The chassis in a pill dispenser's drum fits a bore of 191.6 and is screwed from behind to four columns (radius 90, first at 27°, ends at z 13.1, z forward from the drum's centre); its middle passes leads and carries a bearing 50 × 65 × 7 from z 0.3 back, whose cap has three M3 screws at radius 19, first at 30°. Behind it a gear turns up to z 9.3 (its sensor flags, at radius 63.6, up to z 9.9), with sensors at radius 63.6, 154.5° and radius 57, 176.5° and a leaf spring at (0, −52.3); in front go a stepper (can 28 at x 31.2, 16 mm pinion at x 39.2), a servo (shaft at 0.9, −75.6), main board, modem, camera and a 34 × 52 cell at x 69. Prying pushes the servo's 16 mm crank with 55 N toward 28°; 100 yearly.

With bosses on both faces there is no flat side to print on, so this is sintered PA12, which needs no supports. The plate is 2.4 thick and 191 across; six crush ribs take up the last 0.3 a side and centre it. The core is bored 45 for the leads. Its bearing seat is printed oversize and turned to 50, true to the rim, and stops 0.2 short of the bearing so that the cap clamps the ring.

Bosses take melted-in M3 inserts. Stepper ears are a loose fit on their screws, so four posts round the can set the gear mesh, and a 17 mm hole lets the motor out with its pinion on. Behind the crank stands a cradle 3.5 thick, 0.3 clear, which takes the 55 N off the servo's shaft. Windows pass the leaf and both sensors, and slit clips hold the long leads.

CAD program (FreeCAD, mm):

```python
"""Bulkhead."""

import math
import FreeCAD as App
import Part
from FreeCAD import Vector

BORE_R = 95.8
PLAY, LEAD_IN = 0.3, 0.4  # between printed pieces
COLUMN_R = 90
COLUMN_START = 27
SLEEVE_H = 2
COLUMN_CLEAR = 3.6  # its holes for their screws, ISO 273 coarse
USB_ANGLE = 154.5
USB_Z = 22.8
INSERT_D = 4
INSERT_DEPTH = 5
WHEEL_FRONT = 2.3
MODULE = 0.8
RING_TEETH = 116
PINION_TEETH = 18
PINION_X = MODULE * (RING_TEETH - PINION_TEETH) / 2
RING_FRONT = WHEEL_FRONT + 7
WEB_T = 2
FLAG_R = 63.6
DETENT_R = 52.3
HOME_R = 57
HOME_ANGLE = 22
BEARING_BORE = 50
BEARING_W = 7
BEARING_LAND = 2
BEARING_NIP = 0.2
BEARING_FRONT = WHEEL_FRONT - WEB_T
BEARING_BACK = BEARING_FRONT - BEARING_W
SEAT_BACK = BEARING_BACK + BEARING_NIP
PLATE_BACK, PLATE_T, BOSS_D, BOSS_H = RING_FRONT + 1.4, 2.4, 8, 3
PLATE_FRONT = PLATE_BACK + PLATE_T
DECK_Z = PLATE_FRONT + BOSS_H
CORE_R, CORE_BORE_R, CORE_SCREW_R, CORE_SCREW_START = BEARING_BORE / 2, 22.5, 19, 30
CAP_R = BEARING_BORE / 2 + BEARING_LAND
CAP_SPIGOT_H = 2
CAP_FRONT = BEARING_BACK + CAP_SPIGOT_H
LOBE_Z = CAP_FRONT + BEARING_NIP + PLAY  # the cap bears on the inner ring, and stays clear of its screws' lobes
STEPPER_CAN = 28
STEPPER_OFFSET = 8
STEPPER_EARS = 35
PINION_HOLE = MODULE * (PINION_TEETH + 2) + 1
CAN_POST_D, CAN_POST_H, CAN_POSTS = 3, 4, (-128, -40, 40, 128)  # they centre the stepper by its can
LEAF_W = 4
LEAF_ROOT_W = 7.5
LEAF_SCREW_X = -33.5
BATTERY_X, BATTERY, BATTERY_LEAD_X = 69, (34, 52, 10), 59
FOAM, FOAM_SQUEEZE = (9, 30, 4), 0.3  # holds the cell and lets it swell
STRAP_X = 71
STRAP_SPAN = 66
STRAP_Z = PLATE_FRONT + BATTERY[2] + FOAM[2] * (1 - FOAM_SQUEEZE)
MODEM_AT = (24, 60)
MODEM_HOLES = [(-15, 9), (15, -9)]
CAMERA_X = -3
CAMERA_Z = 21.5
CAMERA = (28, 20)
LENS_L = 9
LENS_Y = -95.2
CAMERA_Y, CAMERA_TOP = LENS_Y + LENS_L, CAMERA_Z + CAMERA[1] / 2
CLIPS = {"battery": (15, 40, 180), "lamp": (-6, -31, 180), "servo": (-16, -43, 160), "camera": (-48, -68, 140)}  # x, y and way of each long lead
CLIP_Z = 22
CLIP_SLIT, CELL_CLIP_SLIT = 1, 1.4  # a little narrower than their wires
HINGE_X = -11.6
HINGE_Y = -97.2
CRANK_HUB_D = 16
CRANK_Z = WHEEL_FRONT + 0.8
CRANK_T = 2.7
SLOT_ANGLE, PAST_CENTRE = 118, 5  # the crank's pin works an outlet flap through a slot; shut, it lies past dead centre at the slot's end, and a pull on the flap only presses it home
CRANK_SHUT = SLOT_ANGLE + 90 - PAST_CENTRE
ARM_Z = CRANK_Z + CRANK_T + PLAY
CRADLE_ARC, CRADLE_T = 50, 3.5  # behind the crank's heel: it takes a hard pull off the servo's shaft
SERVO_CENTRES, SERVO_ANGLE = 25, 60  # from the flap's hinge
SERVO_X = HINGE_X + SERVO_CENTRES * math.cos(math.radians(SERVO_ANGLE))
SERVO_Y = HINGE_Y + SERVO_CENTRES * math.sin(math.radians(SERVO_ANGLE))
SERVO_Z, SERVO_CASE, SERVO_MID, SERVO_EARS, SERVO_EAR_T = WHEEL_FRONT + 17.4, (22.8, 12.2), -5.3, 27.8, 2.5  # 9 g servo
BOARD_T = 1.6
BOARD_Z = USB_Z - 1.6 - BOARD_T  # the inlet's axis lies 1.6 above the board
BOARD_HOLES = [(29, -37), (29, 37), (83, -18), (83, 18)]
FORK = (13.2, 6.1, 10.7)


def sin(angle):
    return math.sin(math.radians(angle))


def cos(angle):
    return math.cos(math.radians(angle))


def polar(r, angle):
    return r * cos(angle), r * sin(angle)


def spaced(r, count, start):
    """Points evenly round the drum's axis."""
    return [polar(r, start + 360 * k / count) for k in range(count)]


COLUMNS = spaced(COLUMN_R, 4, COLUMN_START)
CORE_SCREWS = spaced(CORE_SCREW_R, 3, CORE_SCREW_START)
STEPPER_SCREWS = [(PINION_X - STEPPER_OFFSET, side * STEPPER_EARS / 2) for side in (-1, 1)]
SERVO_SCREWS = [(SERVO_X + SERVO_MID + side * SERVO_EARS / 2, SERVO_Y) for side in (-1, 1)]
BOARD_SCREWS = [(x * cos(USB_ANGLE) - y * sin(USB_ANGLE), x * sin(USB_ANGLE) + y * cos(USB_ANGLE)) for x, y in BOARD_HOLES]
MODEM_SCREWS = [(MODEM_AT[0] + x, MODEM_AT[1] + y) for x, y in MODEM_HOLES]
STRAP_SCREWS = [(STRAP_X, side * STRAP_SPAN / 2) for side in (-1, 1)]
LEAF_SCREW = (LEAF_SCREW_X, -DETENT_R)
CAMERA_SCREW = (CAMERA_X + CAMERA[0] / 2 + 3.5, CAMERA_Y + BOARD_T / 2)
ORIGIN, UP, DOWN = Vector(0, 0, 0), Vector(0, 0, 1), Vector(0, 0, -1)


def level(points, z):
    """Places at a height, for a list of x, y."""
    return [Vector(x, y, z) for x, y in points]


def section(*points):
    """A closed outline, by r and z of a revolved feature."""
    corners = [Vector(r, 0, z) for r, z in points]
    return Part.Face(Part.makePolygon(corners + corners[:1]))


def band(r0, r1, z0, z1):
    return section((r0, z0), (r1, z0), (r1, z1), (r0, z1))


def block(at, length, width, height):
    """A box that stands centred on a place."""
    return Part.makeBox(length, width, height, at - Vector(length / 2, width / 2, 0))


def rounded(box, r):
    """A box with its upright edges rounded."""
    return box.makeFillet(r, [e for e in box.Edges if e.BoundBox.ZLength > 1])


def seat(at, d, depth, way=DOWN):
    """A hole with a lead-in, down from a place."""
    lead_in = Part.makeCone(d / 2 + PLAY, d / 2, PLAY, at, way)
    return lead_in.fuse(Part.makeCylinder(d / 2, depth - PLAY, at + way * PLAY, way))


stock = 0  # the finished part; 0.5 gives the print, with stock on the bearing's seat for the lathe

journal, shoulder, end = CORE_R + stock, BEARING_FRONT - stock, SEAT_BACK - stock

# plate, and hollow core with the bearing's seat
bulkhead = section(
    (CORE_BORE_R, PLATE_FRONT), (BORE_R - PLAY - LEAD_IN, PLATE_FRONT), (BORE_R - PLAY, PLATE_FRONT - LEAD_IN), (BORE_R - PLAY, PLATE_BACK),
    (CAP_R, PLATE_BACK), (CAP_R, shoulder), (journal, shoulder), (journal, end + LEAD_IN), (journal - LEAD_IN, end),
    (CORE_BORE_R, end)).revolve(ORIGIN, UP, 360)

# crush ribs centre it in the drum's bore
bulkhead = bulkhead.fuse([Part.makeCone(1.5, 0.7, PLATE_T, p) for p in level(spaced(BORE_R - 1.5, 6, 0), PLATE_BACK)])

# lobes for the core cap's screws
r, x0, x1 = BOSS_D / 2, CORE_SCREW_R, CORE_SCREW_R + BOSS_D / 2 + 0.5
nose = Part.Arc(Vector(x0, r, LOBE_Z), Vector(x0 - r, 0, LOBE_Z), Vector(x0, -r, LOBE_Z)).toShape()
sides = Part.makePolygon(level([(x0, -r), (x1, -r), (x1, r), (x0, r)], LOBE_Z))
lobe = Part.Face(Part.Wire([nose] + sides.Edges)).extrude(Vector(0, 0, 8))
bulkhead = bulkhead.fuse([lobe.rotated(ORIGIN, UP, CORE_SCREW_START + 120 * k) for k in range(3)])
bulkhead = bulkhead.cut([seat(p, INSERT_D, 8, UP) for p in level(CORE_SCREWS, LOBE_Z)])

# sleeves that enter the shell's columns
bulkhead = bulkhead.fuse([Part.makeCone(2.8, 2.6, SLEEVE_H, p) for p in level(COLUMNS, PLATE_FRONT)])
bulkhead = bulkhead.cut([Part.makeCylinder(COLUMN_CLEAR / 2, 6, p) for p in level(COLUMNS, PLATE_FRONT - 3)])

# stepper
places = level(STEPPER_SCREWS, PLATE_FRONT)
bulkhead = bulkhead.fuse([Part.makeCylinder(BOSS_D / 2, 6.4, p, DOWN) for p in places])
bulkhead = bulkhead.cut([seat(p, INSERT_D, 6.4) for p in places])
bulkhead = bulkhead.cut(seat(Vector(PINION_X, 0, PLATE_FRONT), PINION_HOLE, PLATE_T))  # it goes in and out with its pinion on
posts = []
for angle in CAN_POSTS:
    x, y = polar((STEPPER_CAN + CAN_POST_D) / 2, angle)
    x += PINION_X - STEPPER_OFFSET
    posts.append(Part.makeCylinder(CAN_POST_D / 2, CAN_POST_H, Vector(x, y, PLATE_FRONT)))
    posts.append(Part.makeCone(CAN_POST_D / 2, CAN_POST_D / 2 - 0.6, 1, Vector(x, y, PLATE_FRONT + CAN_POST_H)))
bulkhead = bulkhead.fuse(posts)

# bosses of the boards and the detent leaf
for points, z in ((BOARD_SCREWS, BOARD_Z), ([*MODEM_SCREWS, LEAF_SCREW], DECK_Z)):
    bulkhead = bulkhead.fuse([Part.makeCylinder(BOSS_D / 2, z - PLATE_FRONT, p) for p in level(points, PLATE_FRONT)])
    bulkhead = bulkhead.cut([seat(p, INSERT_D, z - PLATE_BACK) for p in level(points, z)])

# rests under the modem
rests = [(MODEM_AT[0] + x, MODEM_AT[1] - y) for x, y in MODEM_HOLES]
bulkhead = bulkhead.fuse([Part.makeCylinder(2, BOSS_H, p) for p in level(rests, PLATE_FRONT)])

# fences keep the leaf from turning
fences = [(LEAF_SCREW[0], LEAF_SCREW[1] + side * (LEAF_ROOT_W + 1.9) / 2) for side in (-1, 1)]
bulkhead = bulkhead.fuse([block(p, 6, 1.6, BOSS_H + 1.2) for p in level(fences, PLATE_FRONT)])

# the camera's board stands in a slot between two posts, under a screw's washer
bulkhead = bulkhead.fuse([
    Part.makeCylinder(BOSS_D / 2 + 1, CAMERA_TOP - PLATE_FRONT, Vector(*CAMERA_SCREW, PLATE_FRONT)),
    block(Vector(CAMERA_X - CAMERA[0] / 2, CAMERA_SCREW[1], PLATE_FRONT), 4, 5, CAMERA_Z - PLATE_FRONT),
])
bulkhead = bulkhead.cut([
    seat(Vector(*CAMERA_SCREW, CAMERA_TOP), INSERT_D, INSERT_DEPTH + 1),
    block(Vector(CAMERA_X, CAMERA_SCREW[1], CAMERA_TOP - CAMERA[1]), CAMERA[0] + PLAY, BOARD_T + PLAY, CAMERA[1]),
])

# the servo's saddle
saddle_x, saddle_z = SERVO_X + SERVO_MID, SERVO_Z - SERVO_EAR_T
bulkhead = bulkhead.fuse(block(Vector(saddle_x, SERVO_Y, PLATE_FRONT), SERVO_EARS + 5, SERVO_CASE[1], saddle_z - PLATE_FRONT))
bulkhead = bulkhead.cut(block(Vector(saddle_x, SERVO_Y, PLATE_FRONT - 6), SERVO_CASE[0] + 0.5, SERVO_CASE[1] + 0.5, 12))
bulkhead = bulkhead.cut([Part.makeCylinder(0.8, 7, p, DOWN) for p in level(SERVO_SCREWS, saddle_z)])

# backs the crank's heel
cradle = band(CRANK_HUB_D / 2 + PLAY, CRANK_HUB_D / 2 + PLAY + CRADLE_T, ARM_Z, PLATE_BACK).revolve(ORIGIN, UP, CRADLE_ARC)
cradle = cradle.rotated(ORIGIN, UP, CRANK_SHUT + 180 - CRADLE_ARC / 2).translated(Vector(SERVO_X, SERVO_Y, 0))
bulkhead = bulkhead.fuse(cradle)

# battery cradle, open for the leads
middle = Vector(BATTERY_X, 1, PLATE_FRONT)
tray = rounded(block(middle, BATTERY[0] + 3.8, BATTERY[1] + 5.8, 6), 1.9)
tray = tray.cut(block(middle, BATTERY[0] + 1, BATTERY[1] + 3, 6))
tray = tray.cut(block(Vector(BATTERY_LEAD_X, BATTERY[1] / 2, PLATE_FRONT), 12, 10, 6))
bulkhead = bulkhead.fuse(tray)

# posts of the battery's strap
bulkhead = bulkhead.fuse([Part.makeCylinder(BOSS_D / 2, STRAP_Z - PLATE_FRONT, p) for p in level(STRAP_SCREWS, PLATE_FRONT)])
bulkhead = bulkhead.cut([seat(p, INSERT_D, INSERT_DEPTH) for p in level(STRAP_SCREWS, STRAP_Z)])

# clips: the wires are pressed through the slit one by one
clips = []
for name, (x, y, way) in CLIPS.items():
    clip = block(Vector(0, 0, PLATE_FRONT), 2.4, 8.4, CLIP_Z + 3 - PLATE_FRONT)
    clip = clip.cut(block(Vector(0, 0, CLIP_Z), 2.4, CELL_CLIP_SLIT if name == "battery" else CLIP_SLIT, 3))
    clip = clip.cut(block(Vector(0, 0, CLIP_Z - 1.5), 2.4, 5.4, 3))
    clips.append(clip.rotated(ORIGIN, UP, way).translated(Vector(x, y, 0)))
bulkhead = bulkhead.fuse(clips)

# windows for the leaf and the two wheel sensors
fork = rounded(block(Vector(FLAG_R, 0, PLATE_BACK), FORK[0] + 1.5, FORK[1] + 1.5, PLATE_T), 1)
bulkhead = bulkhead.cut([
    rounded(block(Vector(-7, -DETENT_R, PLATE_BACK), 26, LEAF_W + 2, PLATE_T), 1),
    fork.rotated(ORIGIN, UP, USB_ANGLE),
    Part.makeCylinder(3.5, PLATE_T, Vector(*polar(HOME_R, USB_ANGLE + HOME_ANGLE), PLATE_BACK)),
])

result = bulkhead.removeSplitter()
Part.show(result)
```
